- One of two springs that lift a trumpet key and return its valve; this one sits left of the lever. Datum: the hinge axis.
- Round the axis runs a tube of 4.5 mm diameter. Between the lever's face and the next hinge post there are 6.75 mm, of which end play can take 0.2.
- Lever: 3 mm thick, 5 mm deep, sloping down 20 degrees toward the finger at rest. The right spring bears under it 13 mm out.
- Fixed rest: a bridge's top edge, 5 mm toward the finger and 8 mm below the axis.
- The key turns 15.5 degrees. The finger presses 25 mm out and should feel 1.5 to 4 N from both springs together.
- Sweat; frequent, fast use.
- 800 a year.

Half the finger's force at 25 mm means 19 to 50 N mm from this spring. A torsion spring round the hinge tube gives that in the room there is.

I coil stainless 301 wire, 0.7 mm, at 6 mm mean diameter, which leaves 0.4 mm all round the tube. About 7.5 turns at 0.77 mm pitch take 6.5 mm, just inside 6.75 less the end play. The rate is 190,000 x 0.0118 / 142 = 15.8 N mm per radian. Fitted 95 degrees wound, it gives 26 N mm at rest and 30 with the key down, so the force hardly rises. The stress is 30 / 0.0337 = 900 MPa, moderate for spring wire.

One tail lies on the bridge's edge, drops behind it and ends in a loop, so no sharp end is left. The other turns square and hooks under the lever's full thickness, 11 mm out, clear of the right spring's hook. It has to turn toward the lever: bent back along the coil, it would miss the lever altogether, and the spring couldn't lift the key. From the middle of the last coil's wire it reaches 3.5 mm: half the wire's 0.7, a gap of 0.15 and the lever's 3.

The model, in CadQuery:

```python
"""Left key spring. The origin is the wire's end in the tail's loop; the hinge axis runs parallel to z, through the middle of the coil."""

from math import acos, atan2, cos, degrees, hypot, radians, sin, sqrt
import cadquery as cq

HINGE_Z = 60.5
BRIDGE_Z = 50
BRIDGE_T = 2.5
BRIDGE_W = 10
LEVER_T = 3
LEVER_W = 5
KEY_SLOPE = 20


def turned(vector, axis, angle):
    """A vector turned about a unit axis that is square to it."""
    return vector * cos(radians(angle)) + axis.cross(vector) * sin(radians(angle))


def bent(diameter, rows):
    """Wire that starts along x and bends toward y, by rows of (straight, turn about the stock, bend angle, radius, pitch)."""
    at, ahead, side, edges = cq.Vector(0, 0, 0), cq.Vector(1, 0, 0), cq.Vector(0, 1, 0), []
    for straight, turn, angle, radius, pitch in rows:
        edges.append(cq.Edge.makeLine(at, at + ahead * straight))
        at, side = edges[-1].endPoint(), turned(side, ahead, turn)
        if angle:
            centre, spin = at + side * radius, ahead.cross(side)
            arcs = 2 * round(angle / 120) if pitch else 1
            for k in range(arcs):
                swept = angle * (k + 1) / arcs
                end = centre - turned(side, spin, swept) * radius + spin * (pitch * swept / 360)
                edges.append(cq.Edge.makeTangentArc(edges[-1].endPoint(), edges[-1].tangentAt(1), end))
            at, ahead, side = edges[-1].endPoint(), turned(ahead, spin, angle), turned(side, spin, angle)
    path = cq.Wire.assembleEdges(edges)
    return cq.Workplane("YZ").circle(diameter / 2).sweep(path, transition="transformed")


# A spring beside a lever that slopes down. Its tail lies on the edge at rest, its hook under the lever.
wire, radius, turns, side, tail = 0.7, 3, 7, -1, 10.5
pitch, curl = wire + 0.07, 2 * wire
rest_x, rest_y = BRIDGE_W / 2, BRIDGE_Z + BRIDGE_T - HINGE_Z
hook_x, hook_y = 12 + side, -(LEVER_W + wire) / 2 - 0.1
rest, hook = hypot(rest_x, rest_y), hypot(hook_x, hook_y)

first = degrees(atan2(rest_y, rest_x) - acos((radius + wire / 2) / rest))
last = degrees(atan2(hook_y, hook_x) + acos(radius / hook)) - KEY_SLOPE
wound = (first - last) % 360 + 360 * turns
leg = sqrt(rest**2 - (radius + wire / 2) ** 2) + 1.5
near = LEVER_T / 2 + wire / 2 + 0.15
droop = 20

rows = [
    (3.5, 0, 180, curl, 0),  # the tail drops behind the edge and ends in a loop
    (tail, 180, droop, curl, 0),
    (leg, 180, wound, radius, side * pitch),
    (sqrt(hook**2 - radius**2) - curl, 90 * side, 90, curl, 0),  # the hook turns the way the coil advances, toward the lever
    (near + LEVER_T / 2 - curl, 0, 0, 0, 0),
]

left_spring = bent(wire, rows)

result = left_spring
```
